Behind a satellite's fixed solar panel, 2 mm of space must be kept between the panel's flat back skin and the aluminium front frame at each of eight M4 screws. The screw clamps the joint with up to 3 kN; on the panel's side it pulls on a metal insert 12 mm across, and on the frame's side it passes the crossing of two ribs, each 10 mm wide, or a wider solid rim. The panel runs hot in the sun, and little of that heat should reach the frame. Vacuum service, 96 pieces a year.

The gap fixes the thickness at 2 mm, so a plain washer cut by laser from 2 mm phenolic laminate does the job with no machining.

Its outside is 12 mm, the same as the insert behind the skin, so the clamping force goes straight from insert to frame and doesn't bend the thin skin. A disc of that size also lies wholly on a crossing of 10 mm ribs. The 4.5 mm hole clears the screw.

The ring has 97 mm² of area, so 3 kN presses it with 31 MPa, which the laminate carries easily. At about 0.3 W/m K it conducts some 0.015 W/K; aluminium of the same shape would pass several hundred times as much.

The model, in CadQuery:

```python
"""Panel spacer."""

import cadquery as cq

CLEAR = {2.5: 2.9, 3: 3.4, 4: 4.5, 5: 5.5, 6: 6.6, 10: 11, 12: 13.5}
BODY_FRONT = 12
SKIN_T, CORE_T = 0.5, 9
SANDWICH_T = CORE_T + 2 * SKIN_T
INSERT_D = 12


def make_ring(outside, bore, height):
    return cq.Workplane("XY").circle(outside / 2).circle(bore / 2).extrude(height)


def make_panel_spacer():
    return make_ring(INSERT_D, CLEAR[4], BODY_FRONT - SANDWICH_T)


result = make_panel_spacer()
```
